We want a shelf for the electronics in the robot's front, above the power units. x is forward and y left from the robot's centre.

It rests on four posts with M4 threads at (172, ±138) and (303, ±70). It carries:
- a computer of 0.8 kg, with screws at (230, -54) and (230, -198);
- a controller board of 90 x 120, centred on (229, 116), on M3 standoffs at ±40 and ±55 from there;
- two lamp brackets, with M4 screws at (291, ±136) and (302, ±110).

A lifting column with its motor passes up through the middle, within y = ±43 and up to x = 283. A scanner's bracket, 80 wide, begins at x = 326. The frame's side plates stand at y = ±219, and beside the shelf they reach forward to x = 181. Behind the shelf, on the left, the turntable's motor and gearbox rise and fall, up to x = 144. Moving arms run at y = ±235, and the nose's wall has an inside radius of 398. Once it's in, nobody can reach its underside. Make 300 a year.

With 0.8 kg as the heaviest item and four posts under it, flat 2 mm sheet is enough and needs no bend.

The outline is what is left between the neighbours. The front edge has a radius of 373, 25 inside the nose, and the sides stop at y = ±210, 9 short of the frame's side plates and 25 short of the moving arms. The rear edge, at x = 162, stays 18 ahead of the turntable's motor and gearbox. A notch of 92 runs in from the rear to x = 290 and lets the deck go down past the lifting column. A second notch, 130 wide, starts at x = 320 and clears the scanner's bracket. The strip of 30 mm between them joins left and right, so both halves go in as one tray, wired on the bench.

Because nobody can hold a nut below, computer and lamp brackets screw into clinched M4 nuts in 5.4 mm holes, and the board's standoffs are pressed in. Four 4.5 mm holes take the posts' screws.

It is cut by laser, drilled for the press-in parts, and powder coated. Nuts and standoffs are pressed in before the coating, with their threads plugged: a coat of 0.08 mm would narrow their holes by 0.16, and they would no longer go in.

The part in FreeCAD (millimetres):

```python
"""Deck."""

import math
import FreeCAD as App
import Part
from FreeCAD import Vector

SIDES = (1, -1)
CLEAR = {3: 3.4, 4: 4.5, 5: 5.5, 6: 6.6, 8: 9, 10: 11}
CLINCH = {4: (5.4, 7.9), 5: (6.4, 8.7)}  # self-clinching nuts, by thread: hole in the sheet, body
POST_L = 123
BASE_Z, PLATE = 15, 8
FLOOR = BASE_Z + PLATE
THIN = 2
DECK_X, DECK_R, DECK_Y, DECK_POSTS = 162, 373, 210, [(172, 138), (172, -138), (303, 70), (303, -70)]
DECK_Z = FLOOR + POST_L
BOARD_AT = (229, 116)
BOARD_HOLES = (40, 55)
STANDOFF_HOLE = 4.2
LAMP_ANGLE = 22.5
LAMP_R = 367
SCANNER_BACK = 326
SCANNER_W = 80
COMPUTER = (230, -126, 90, 144)


def polar(radius, angle):
    return radius * math.cos(math.radians(angle)), radius * math.sin(math.radians(angle))


def circle_of(diameter, count, start=0):
    return [polar(diameter / 2, start + k * 360 / count) for k in range(count)]


def four(x, y):
    return [(i * x, j * y) for i in SIDES for j in SIDES]


def ears_of(x, y, bearing, pitch):
    return [(x + u, y + v) for u, v in circle_of(pitch, 2, bearing)]


def moved(place, points):
    return [tuple(place.multVec(Vector(x, y, 0)))[:2] for x, y in points]


def bores(groups, depth=500):
    """Holes along z: pairs of places and a diameter."""
    tools = [Part.makeCylinder(d / 2, 2 * depth, Vector(x, y, -depth)) for places, d in groups for x, y in places]
    return Part.makeCompound(tools)


LAMPS_AT = [
    App.Placement(Vector(0, 0, 0), App.Rotation(Vector(0, 0, 1), s * LAMP_ANGLE))
    * App.Placement(Vector(LAMP_R, 0, DECK_Z + THIN), App.Rotation())
    for s in SIDES
]
LAMP_FEET = [(-46, 14), (-46, -14)]
DECK_NUTS = ears_of(*COMPUTER) + [p for place in LAMPS_AT for p in moved(place, LAMP_FEET)]
DECK_STANDOFFS = [(BOARD_AT[0] + x, BOARD_AT[1] + y) for x, y in four(*BOARD_HOLES)]

deck = Part.makeCylinder(DECK_R, THIN)
deck = deck.common(Part.makeBox(DECK_R, 2 * DECK_Y, THIN, Vector(DECK_X, -DECK_Y, 0)))
deck = deck.cut(Part.makeBox(2 * 128, 92, THIN, Vector(DECK_X - 128, -92 / 2, 0)))
deck = deck.cut(Part.makeBox(100, SCANNER_W + 50, THIN, Vector(SCANNER_BACK - 6, -(SCANNER_W + 50) / 2, 0)))
corners = [e for e in deck.Edges if e.BoundBox.ZLength > THIN / 2]
deck = deck.makeFillet(6, corners)
deck = deck.cut(bores([(DECK_POSTS, CLEAR[4]), (DECK_NUTS, CLINCH[4][0]), (DECK_STANDOFFS, STANDOFF_HOLE)]))

result = deck
Part.show(result)
```
